This frame closes the top of a robot's cargo box under a hatch and ties posts, column, lock and hinges together, 200 a year; x runs rearward, y sideways from the robot's middle. It takes M5 at (-218/236, ±152) for posts, M6 at (-194, 0) for the column, M4 at (85/205, ±138) for the outer shell, M3 at (38.5, ±118/±136) for hinges, with 8 mm holes at (22.5, ±118/±136) under the hatch's own screws, M4 studs at (229/247, ±21) for the lock, and a liner's 30 x 2 mm tabs at (-179/221, ±110). Parcels 170 x 190 mm pass down through it, the battery, 250 x 124 mm, comes up through it crosswise, a straight driver reaches M6 screws in the box's floor at (22/102/182, ±103), the hatch's front edge dips in at x 0 to 10, a strike 40 wide at x 213, and the head's neck needs x below -205 within y ±90; strips inside the shell, 360 wide from x -245 to 270, reach 13.5 mm in, and a 5 kg bag may rest on the hatch's rear edge.

Everything fastens to one level, so this is a flat 3 mm aluminium sheet, laser cut, with no bends. Its outline stays 16 mm inside the shell, 2.5 mm clear of the strips.

The opening is stepped. It is 218 mm wide beside the hinges, whose screws need metal, and 258 mm behind them, where the battery passes with 4 mm to spare at each end. At the front it widens so that the hatch's edge can dip through. At the rear it ends at x 206, where the hatch can rest, with a notch 50 mm wide for the strike.

The rear bar is weakest at that notch: 36 mm less two 4 mm stud holes. With the bag's 50 N split between two rests at y ±60, the moment is 25 x 92 = 2,300 N mm, or 55 MPa.

Hinges and shell screw into nuts pressed in from below, so both can be fitted from above with the box closed underneath.

The part in OpenSCAD (millimetres):

```openscad
// Top frame.

$fn = 96;

END = 270;  // half of the footprint
SIDE = 180;
CORNER = 30;  // radii in plan: corners, bowed ends
BOW = 1300;
BOX_FRONT = 245;
COLUMN_GAP = 90;  // half of the opening in the box's front
HATCH_X = [0, 232];
HATCH_HALF = 145;
HATCH_GAP = 2;
HEAD_BELLY_X = -208;
FLOOR_T = 3;
TOP_FRAME_INSET = 16;  // 2.5 clear of the strips inside the shell
POSTS = [for (x = [-218, 236], s = [-1, 1]) [x, s * 152]];
LEDGE_W = 16;
LEDGE_FROM = 70;
LEDGE_SCREWS = [for (x = [85, 205], s = [-1, 1]) [x, s * 138]];
LINER_X = [-180, 222];
LINER_T = 2;
LINER_TAB_Y = 110;
LINER_SLOT = [32, 3];
LINER_TABS = [for (x = [LINER_X[0] + LINER_T / 2, LINER_X[1] - LINER_T / 2], k = [-1, 1]) [x, k * LINER_TAB_Y]];
HINGE_X = 7.5;
HINGE_Y = 127;
HINGE_W = 32;
HINGE_POCKET = 5;
HINGE_FIXED = [[31, -9], [31, 9]];
HINGE_MOVING = [[15, -9], [15, 9]];
LOCK_X = 238;
LOCK_HOLES = [18, 42];
STRIKE_W = 40;
SILL_X = 206;
LUG_SCREW = [-194, 0];
CLEAR_5 = 5.5;  // ISO 273, medium
CLEAR_6 = 6.6;
CLINCH_3 = 4.2;  // shank
CLINCH_4 = 5.4;
SIDES = [-1, 1];
eps = 0.01;

function grid(length, width, x = 0, y = 0) =
    [for (a = SIDES, b = SIDES) [x + a * length / 2, y + b * width / 2]];

// A closed outline from its half at +y.
function both_sides(half) =
    concat(half, [for (i = [len(half) - 1 : -1 : 0]) [half[i][0], -half[i][1]]]);

function arc(centre, r, from, to, steps = 24) =
    [for (i = [0 : steps]) let (a = from + (to - from) * i / steps) centre + r * [cos(a), sin(a)]];

function on_hinges(points) =
    [for (s = SIDES, p = points) [HINGE_X + p[0], s * HINGE_Y + p[1]]];

module holes(points, d) {
    for (p = points) translate(p) circle(d = d);
}

// The body's plan: straight sides, flat front, bowed tail, round corners.
module outline(inset, front) {
    half = SIDE - inset;
    r = CORNER - inset;
    run = sqrt(pow(BOW - r, 2) - pow(half - r, 2));
    bow_x = END - inset - BOW;
    lean = atan2(half - r, run);
    nose_x = -(front - inset - r);

    polygon(concat(
        arc([bow_x, 0], BOW, -lean, lean, 64),
        arc([bow_x + run, half - r], r, lean, 90),
        arc([nose_x, half - r], r, 90, 180),
        arc([nose_x, r - half], r, 180, 270),
        arc([bow_x + run, r - half], r, 270, 360 - lean)
    ));
}

// Slots for the liner's tabs.
module liner_slots() {
    for (p = LINER_TABS) translate(p)
        hull()
            for (s = SIDES)
                translate([0, s * (LINER_SLOT[0] - LINER_SLOT[1]) / 2]) circle(d = LINER_SLOT[1]);
}

// Rounds every corner, inner and outer.
module rounded(r) {
    offset(r = r) offset(r = -2 * r) offset(delta = r) children();
}

LOCK_STUDS = grid(LOCK_HOLES[0], LOCK_HOLES[1], LOCK_X);
LEDGE_X = HATCH_X[1] + HATCH_GAP - LEDGE_W;
LEDGE_HALF = HATCH_HALF + HATCH_GAP - LEDGE_W;

swing = HATCH_HALF + 3;
tab = HINGE_Y - HINGE_W / 2 - 2;
lock = STRIKE_W / 2 + 5;
opening = [
    [HATCH_X[0] - 6, swing],
    [HINGE_X + HINGE_POCKET, swing],
    [HINGE_X + HINGE_POCKET, tab],
    [LEDGE_FROM, tab],
    [LEDGE_FROM, LEDGE_HALF - 2],
    [SILL_X, LEDGE_HALF - 2],
    [SILL_X, lock],
    [LEDGE_X, lock]
];

module frame() {
    linear_extrude(FLOOR_T)
        difference() {
            outline(TOP_FRAME_INSET, BOX_FRONT);
            rounded(4) polygon(both_sides(opening));
            rounded(8)
                translate([-END, -COLUMN_GAP - 2])
                    square([HEAD_BELLY_X + 4 + END, 2 * (COLUMN_GAP + 2)]);
            liner_slots();
            holes(POSTS, CLEAR_5);
            holes([LUG_SCREW], CLEAR_6 + 1);
            holes(LEDGE_SCREWS, CLINCH_4);
            holes(on_hinges(HINGE_FIXED), CLINCH_3);
            holes(LOCK_STUDS, 4);
            holes(on_hinges(HINGE_MOVING), 8);
        }
}

frame();
```
